Design the cup that keeps a rolling steel ball in place under the nose of a table-top robot. The ball must turn freely, and must stay in when the robot is picked up.

Measure from the floor under the ball's centre.

- Ball: 12 mm diameter, centre 6 mm up.
- Seat above: flat underside 13.4 mm up, with a round spigot of 12.2 mm diameter reaching 2.2 mm down. The spigot's end is dished to a radius of 6.2 mm, and the top of the ball, 12 mm up, bears in the dish. The seat takes the vertical load.
- Two 2.2 mm tapping screws come down through the seat, 9 mm to either side of the ball, and reach 5.9 mm below its underside.
- Sensors begin 10 mm ahead of the ball's centre. Keep at least 2 mm off the floor.

The cup takes the sideways push on the ball: about 11 N when a child leans on the robot and shoves it. It is used indoors, among dust and hair. We build 4,000 robots a year with one cup each.

The ball goes in from above and the seat closes the cup, so nothing has to snap. The mouth can therefore be rigid. It is 10.8 mm across and 2.8 mm above the floor. The ball is 10.2 mm wide at that height, so it rolls clear of the lip. When the robot is lifted, the ball drops 0.5 mm and rests on the taper just above it.

I mould the cup in acetal, which slides well on steel. The bore is 12.4 mm at its waist, 0.2 mm clear of the ball all round, and widens upwards. One core then forms the whole room and draws out of the top. The same opening receives the seat's spigot.

The wall round the bore is about 1.4 mm. Two ears, 4.8 mm wide and 7 mm deep, carry 1.75 mm pilot holes, so the screws end inside them.

CAD program (build123d, mm):

```python
"""Caster cup. z = 0 is its top, against the seat."""

from build123d import *

SIDES = (1, -1)  # left, right
DRAFT = 1
BOSS_D, BOSS_PILOT = 4.8, 1.75  # for 2.2 tapping screws
TYRE_D = 44
AXLE_Z = TYRE_D / 2
MOTOR_H = 10
BOARD_T = 1.6
DECK = AXLE_Z - MOTOR_H / 2
BELLY = DECK - BOARD_T
BALL_D = 12
BALL_PLAY = 0.2
CASTER_SCREW = 9
SEAT_T = 2
CUP_WALL = 1.5
CUP_LIP_Z = 2.8
CUP_MOUTH = 10.8
CUP_BOSS_H = 7
CUP_DEEP = BELLY - SEAT_T - CUP_LIP_Z

deep, bore = CUP_DEEP, BALL_D / 2 + BALL_PLAY
waist, lean = BELLY - SEAT_T - BALL_D / 2 + 1, 0.15
with BuildPart() as cup:
    with BuildSketch(Plane.XZ):
        Polygon((0, 0), (0, -deep), (CUP_MOUTH / 2 + 1, -deep), (bore + CUP_WALL - lean, -waist - 0.4), (bore + CUP_WALL, 0), align=None)
    revolve(axis=Axis.Z)
    with BuildSketch():
        SlotCenterToCenter(2 * CASTER_SCREW, BOSS_D)
    extrude(amount=CUP_BOSS_H, dir=(0, 0, -1), taper=DRAFT)
    with BuildSketch(Plane.XZ):
        Polygon((0, 0), (0, -deep), (CUP_MOUTH / 2, -deep), (bore, -waist), (bore + lean / 1.5, -0.3), (bore + 0.4, 0), align=None)
    revolve(axis=Axis.Z, mode=Mode.SUBTRACT)
    with Locations(*[(s * CASTER_SCREW, 0) for s in SIDES]):
        Hole(BOSS_PILOT / 2)

result = cup.part
```
